- The cool upper body of a plug-in soldering iron. It slides into a holder, carries the hot end and houses the wiring. 300 a year.
- Datum: its lower end, which stands on a ledge; heights in mm.
- Holder: an aluminium barrel, bore 18, up to 71. Two thumb screws press on the handle at 7. The barrel should take up the heat.
- Below: a steel sleeve with a male thread M12 x 0.75, 10 long. On its end lies the heater pipe's flange, 11 across and 2 thick, which must be clamped.
- Above that: a ceramic collar, 8.8 in diameter, and a spring, 8.5 outside, which needs a stop at 37. Wires pass through both.
- Top, at 73: a socket with a shank 12 in diameter and 7 long, with two flats 11 apart. It is soldered 28 outside the handle, then pushed in without turning; the spare wire must fit beneath it.
- The tip runs at up to 500 °C.

Thread, bores and outside share one axis, so the handle is turned from bar, one half at a time. Aluminium 6061 leads the sleeve's heat out to the barrel, away from the soldered socket. It is anodised.

The outside is 17.9 mm, which slides in the 18 mm bore. From below come the M12 x 0.75 thread and then a 9 mm bore, whose shoulder at 12 mm clamps the heater pipe's flange against the sleeve. The thumb screws press where the sleeve fills the thread, so the 3 mm wall can't cave in.

The 9 mm bore guides collar and spring up to a land at 37 mm. The land's 7 mm hole stops the spring and passes the wires.

Above it a 12.1 mm bore takes the socket and leaves 27 mm beneath for the coiled spare wire. Two M3 set screws on the socket's flats hold it without any turning, which would twist the wires. They end below the surface, as that part slides inside the barrel.

The model, in OpenSCAD:

```openscad
/* Iron handle. Aluminium, which passes the sleeve's heat on to the barrel. The probe's spring bears on the land in its bore. Over the land lies the wires' service loop:
the socket is soldered outside, pushed in without turning, and held by two set screws on its flats.
The handle's lower end, from which the brief counts its heights, lies at z = 74 */

$fn = 96;

BARREL_Z = [74, 89, 97, 145];
HANDLE_D = 18;
HANDLE_TOP = 147;
HANDLE_BORE = 9;
IRON_THREAD = 12;
IRON_THREAD_L = 10;
IRON_SOCKET_L = 7;
IRON_SOCKET_FLATS = 11;
LOOP_BORE = 12.1;
SLEEVE_TOP = BARREL_Z[0] + IRON_THREAD_L;
PIPE_TOP = SLEEVE_TOP + 2;
HANDLE_LAND_D = 7;
HANDLE_LAND_Z = [111, 113];
eps = 0.01;

// A shaft or bore on z from start, through steps of [diameter, z at which it ends].
module stepped(start, steps) {
    rotate_extrude()
        polygon([
            [0, start],
            for (k = [0 : len(steps) - 1])
                for (z = [k == 0 ? start : steps[k - 1][1], steps[k][1]])
                    [steps[k][0] / 2, z],
            [0, steps[len(steps) - 1][1]]
        ]);
}

// Through threads are drawn at their major diameter.
module socket_screws() {
    for (side = [-1, 1])
        translate([side * IRON_SOCKET_FLATS / 2, 0, HANDLE_TOP - IRON_SOCKET_L / 2])  // at their tips
            rotate([0, side * 90, 0])
                cylinder(d = 3, h = HANDLE_D / 2);
}

difference() {
    stepped(BARREL_Z[0], [[HANDLE_D - 0.1, HANDLE_TOP]]);
    stepped(BARREL_Z[0] - eps, [
        [IRON_THREAD, PIPE_TOP],
        [HANDLE_BORE, HANDLE_LAND_Z[0]],
        [HANDLE_LAND_D, HANDLE_LAND_Z[1]],
        [LOOP_BORE, HANDLE_TOP + eps]
    ]);
    socket_screws();
}
```
